This part ties a tool's metal nose to its printed housing and steadies two stand-off rods. Datum: tool axis and the housing's front face; x runs rearward.

- Housing, 44 mm wide: a cross slot open to the front, from 15 to 20 mm above the axis, 39.4 mm deep. Under the tongue its floor drops to 14.7 mm, for play. A tongue above it has 3.4 mm holes at x 18.5 and 27, 12 mm to each side.
- Nose: its flange lies on top, at 20 mm, back to x 13. It has four 3.4 mm holes at x 7.5, 6 and 16 mm to each side. Below the outer two, the housing has M3 threads.
- Rods: 3.97 mm across, 29 mm to each side, 15 mm high, ending at x 39.3. They are clamped in the nose and must slide for adjustment.

Beside the housing, stay above 11.5 mm and within 40 mm of the middle. Plugging pulls the nose forward with 200 N at axis height. 25 a year.

The pull acts 20 mm below the flange and tips it about its rear edge, 5.5 mm behind the screws. That makes 200 x 20 / 5.5 = 730 N, or about 180 N on each of four screws. Threads in printed plastic alone would be doubtful, so six of the eight holes are tapped M3 in metal. The outer pair at the front is 3.4 mm, for screws that pass through into the housing.

I mill it from 6061-T6 plate, 66 x 37 x 8 mm. The middle is cut to a 5 mm web that fits the slot. The lugs stay 8 mm deep and straddle the housing with 0.3 mm at each side, which centres the yoke.

The rods' holes are 4.2 mm and run the full 37 mm, so they steady the rods yet let them slide. Only 0.9 mm of metal is left below them, as the space underneath is taken.

The part in FreeCAD (millimetres):

```python
"""Yoke. A plate through the housing, with a lug on each side for a stand-off rod. It is drawn about the tool axis; x runs forward here, and the housing's front face is at x = 217."""

import FreeCAD as App
import Part
from FreeCAD import Vector

HALF = 22
CHAMFER = 0.3  # of machined fits
M3 = 3
M3_CLEAR = 3.4
FLANGE_Z = 20
YOKE_X, YOKE_HALF, YOKE_Z = (178, 215), 33, (12, FLANGE_Z)
YOKE_WEB_Z, YOKE_GAP = 15, HALF + 0.3  # the web's underside, and half the gap between the lugs
YOKE_SCREWS = [(x, y) for x in (190, 198.5) for y in (-12, 12)]
FLANGE_SCREW_X = 209.5
FLANGE_SCREWS = [(FLANGE_SCREW_X, y) for y in (-6, 6)]  # into the yoke
BREECH_SCREWS = [(FLANGE_SCREW_X, y) for y in (-16, 16)]  # through the yoke into the housing
STAND_D = 4
STAND_Y = 29
STAND_Z = 15
STAND_CLEAR_D = STAND_D + 0.2


def block(x, y, z):
    """A box between two values of x, y and z."""
    return Part.makeBox(max(x) - min(x), max(y) - min(y), max(z) - min(z), Vector(min(x), min(y), min(z)))


def barrel(d, start, end):
    """A cylinder from one point to another."""
    way = Vector(*end) - Vector(*start)
    return Part.makeCylinder(d / 2, way.Length, Vector(*start), way)


def countersink(d, mouth, way, to_d):
    """A cone of 90 degrees, d across at the mouth of a hole that runs that way."""
    return Part.makeCone(d / 2, to_d / 2, (d - to_d) / 2, Vector(*mouth), way)


def bore(d, mouth, end, lead_in):
    """A hole with a chamfered mouth."""
    way = Vector(*end) - Vector(*mouth)
    return barrel(d, mouth, end).fuse(countersink(d + 2 * lead_in, mouth, way, d))


yoke = block(YOKE_X, (-YOKE_HALF, YOKE_HALF), YOKE_Z)
yoke = yoke.cut(block(YOKE_X, (-YOKE_GAP, YOKE_GAP), (YOKE_Z[0], YOKE_WEB_Z)))
for y in (-STAND_Y, STAND_Y):
    yoke = yoke.cut(bore(STAND_CLEAR_D, (YOKE_X[1], y, STAND_Z), (YOKE_X[0], y, STAND_Z), CHAMFER))
for x, y in YOKE_SCREWS + FLANGE_SCREWS:
    yoke = yoke.cut(barrel(M3, (x, y, YOKE_WEB_Z), (x, y, YOKE_Z[1])))
for x, y in BREECH_SCREWS:
    yoke = yoke.cut(barrel(M3_CLEAR, (x, y, YOKE_WEB_Z), (x, y, YOKE_Z[1])))

result = yoke.removeSplitter()
Part.show(result)
```
